We need a cover for the encoder at the rear of a 60 mm servo motor, 20,000 a year. Measure from its front joint face; x and y are seen from the rear.

- It fits over a spigot 54.97 in diameter and 5.5 long, which carries an O-ring.
- M3 threads for it lie 5 mm ahead of the joint face, at (26, 16) and every 90° from there.
- Cap heads 5.5 wide and 3 high stand on the joint face at (17, 27) and every 90°.
- Inside: the spigot's rim, 52.6 across up to 8.5 mm, a carrier 48.2 across up to 23.1 mm, then loose wires 47.5 across up to 34 mm.
- On top sits a cable outlet with a flat gasket, 30 wide and 29 long, centred at 21 mm. It has M2 screws at x = ±10.25, at 17 and 31.7 mm. Its wires enter at 25.5 mm.
- Outline: 60 mm square, corners relieved to 60 diameter for mounting screws; length up to 45 mm.
- Dust and splashing coolant.

A deep closed box in this number suits die casting, and A380 also takes the outlet's threads. It is 38.5 mm long with a 2.5 mm end wall, which leaves 2 mm behind the wires. The outside has 1° of draft and the inside 1.7°, so only the first 6 mm is bored to 55, for spigot and O-ring.

The screws sit in corner pockets 5.5 mm deep, open to the outside, where a closed pocket would leave no wall. An M3 x 45 then reaches 7 mm into the housing, and its head lies 2.5 mm below the end. Notches 4 mm deep at the front clear the other four heads.

A drafted top would tilt the outlet and squeeze its gasket unevenly, so a flat is milled 29 mm from the axis. The M2 holes are 10.25 mm off centre, where the round inside leaves about 4 mm of metal for thread. They break through to the inside, so their screws need thread lock, which also keeps the coolant out. The 14 x 10 window is milled in the same setup.

The part in FreeCAD (millimetres):

```python
"""Encoder cover. z = 0 is its front joint face; sizes named ..._AT count from the motor's mounting face, 72.5 mm ahead of it."""

import math
import FreeCAD as App
import Part
from FreeCAD import Vector

FRAME = 60  # across the flats
FLAT = 40  # width of each flat, between the corner reliefs
RELIEF_D = 60  # the reliefs clear the heads of M5 mounting screws
EDGE_R = 1.5
COVER_AT = 72.5
END_AT = 111
TIE = (17, 27)  # place of a tie screw; four, in a pinwheel
COVER_SCREW = (26, 16)  # place of a cover screw; four, in the other pinwheel
STOCK = 0.5  # left on castings for machining
INSIDE_DRAFT = 3.5
M2 = (2, 0.4, 1.6, 2.4)
M3 = (3, 0.5, 2.5, 3.4)
BORE = 55
WINDOW_R = 2
COVER_L = END_AT - COVER_AT
COVER_DRAFT, COVER_INSIDE_DRAFT = 1, 1.7
COVER_WALL, COVER_INSIDE_R, COVER_END_R = 2.5, 6, 1
COVER_BORE_DEPTH = 6
NOTCH_R, TIE_NOTCH, COVER_POCKET = 3.4, 4, 5.5
PAD_Y, PAD_W, PAD_AT = 29, 31, 78.5  # flat for the encoder outlet
WINDOW_W, WINDOW_L, WINDOW_AT = 14, 10, 98
OUTLET_AT = 93.5
OUTLET_R = 2.5
OUTLET_SCREW_X, OUTLET_SCREW_YS = 10.25, (-4, 10.7)  # the outlet's screws: distance off centre, places from the outlet's middle


def lean(height, angle):
    return height * math.tan(math.radians(angle))


def polar(radius, angle):
    return radius * math.cos(math.radians(angle)), radius * math.sin(math.radians(angle))


def turned(point, angle):
    (c, s), (x, y) = polar(1, angle), point
    return x * c - y * s, x * s + y * c


def around(points, count):
    """The points, repeated count times round the axis."""
    return [turned(p, 360 * k / count) for k in range(count) for p in points]


def arc(centre, radius, start, end):
    """A level arc, counterclockwise between two angles."""
    circle = Part.Circle(centre, Vector(0, 0, 1), radius)
    return Part.ArcOfCircle(circle, math.radians(start), math.radians(end)).toShape()


def rounded_rectangle(width, length, radius, centre):
    x, y = width / 2 - radius, length / 2 - radius
    corners = [(x, y), (-x, y), (-x, -y), (x, -y)]
    arcs = [arc(centre + Vector(*p, 0), radius, 90 * k, 90 * k + 90) for k, p in enumerate(corners)]
    edges = []
    for a, b in zip(arcs, arcs[1:] + arcs[:1]):
        edges += [a, Part.makeLine(a.Vertexes[-1].Point, b.Vertexes[0].Point)]
    return Part.Wire(edges)


def body_outline(inset=0, z=0):
    """The cross-shaped outline that housing, bracket and cover share."""
    a, b, r = FRAME / 2 - inset, FLAT / 2 - inset, EDGE_R
    relief = RELIEF_D / 2 - inset - 0.01
    # centre of the fillet between a relief and the side of an arm
    y = b + r
    x = math.sqrt((relief + r) ** 2 - y ** 2)
    angle = math.degrees(math.atan2(y, x))
    quarter = [
        Part.makeLine(Vector(a, r - b, z), Vector(a, b - r, z)),
        arc(Vector(a - r, b - r, z), r, 0, 90),
        Part.makeLine(Vector(a - r, b, z), Vector(x, b, z)),
        arc(Vector(x, y, z), r, 180 + angle, 270),
        arc(Vector(0, 0, z), relief, angle, 90 - angle),
        arc(Vector(y, x, z), r, 180, 270 - angle),
        Part.makeLine(Vector(b, x, z), Vector(b, a - r, z)),
        arc(Vector(b - r, a - r, z), r, 0, 90),
    ]
    return Part.Wire([e.rotated(Vector(0, 0, 0), Vector(0, 0, 1), 90 * k) for k in range(4) for e in quarter])


def corner_notches(screw, z, height):
    """Room for four screw heads, each open to the two outer faces of its corner."""
    reach = 4 * NOTCH_R
    grow = lean(abs(height), INSIDE_DRAFT)
    notches = []
    for x, y in around([(screw[0] - NOTCH_R + reach / 2, screw[1] - NOTCH_R + reach / 2)], 4):
        floor = rounded_rectangle(reach, reach, NOTCH_R, Vector(x, y, z))
        mouth = rounded_rectangle(reach + 2 * grow, reach + 2 * grow, NOTCH_R + grow, Vector(x, y, z + height))
        notches.append(Part.makeLoft([floor, mouth], True, True))
    return notches


COVER_SCREWS = around([COVER_SCREW], 4)
OUTLET_SCREWS = [(side * OUTLET_SCREW_X, y) for y in OUTLET_SCREW_YS for side in (-1, 1)]
OUTSIDE = FRAME  # a radius that clears the whole body


def cover_casting():
    """The encoder cover as it leaves the die, parted at its open face."""
    mouth, floor = BORE / 2 - STOCK / 2, COVER_L - COVER_WALL
    casting = Part.makeLoft([body_outline(0, -STOCK), body_outline(lean(COVER_L, COVER_DRAFT), COVER_L)], True, True)
    end = max(casting.Faces, key=lambda f: f.CenterOfMass.z)
    casting = casting.makeFillet(COVER_END_R, end.Edges)
    inside = Part.makeCone(mouth, mouth - lean(floor, COVER_INSIDE_DRAFT), floor + STOCK, Vector(0, 0, -STOCK))
    inside = inside.makeFillet(COVER_INSIDE_R, [e for e in inside.Edges if e.CenterOfMass.z > floor - 0.01])
    casting = casting.cut(inside)
    casting = casting.cut(corner_notches(TIE, TIE_NOTCH, -TIE_NOTCH - STOCK))
    return casting.cut(corner_notches(COVER_SCREW, COVER_L - COVER_POCKET, COVER_POCKET + 1))


def cover_bore():
    """Bored outline (r, z) of the seat for the bracket's spigot, from the mouth."""
    return [(BORE / 2 + 0.3, 0), (BORE / 2, 0.6), (BORE / 2, COVER_BORE_DEPTH)]


cover = cover_casting()
profile = [(0, -1), (OUTSIDE, -1), (OUTSIDE, 0), *cover_bore(), (0, COVER_BORE_DEPTH), (0, -1)]
bore = Part.Face(Part.makePolygon([Vector(r, 0, z) for r, z in profile]))
cover = cover.cut(bore.revolve(Vector(0, 0, 0), Vector(0, 0, 1), 360))
cover = cover.cut([Part.makeCylinder(M3[3] / 2, COVER_L + 2, Vector(x, y, -1)) for x, y in COVER_SCREWS])

pad = App.Placement(Vector(0, PAD_Y, -COVER_AT), App.Rotation(Vector(1, 0, 0), 90))
flat = rounded_rectangle(PAD_W, 2 * COVER_L, OUTLET_R, Vector(0, PAD_AT + COVER_L, 0))
cover = cover.cut(Part.Face(flat.transformed(pad.toMatrix())).extrude(Vector(0, 1, 0)))

window = rounded_rectangle(WINDOW_W, WINDOW_L, WINDOW_R, Vector(0, WINDOW_AT, 0))
openings = [Part.Face(window.transformed(pad.toMatrix())).extrude(Vector(0, -FRAME / 8, 0))]
for x, y in OUTLET_SCREWS:
    openings.append(Part.makeCylinder(M2[0] / 2, FRAME / 8, Vector(x, PAD_Y, OUTLET_AT + y - COVER_AT), Vector(0, -1, 0)))
cover = cover.cut(openings)

result = cover
Part.show(result)
```
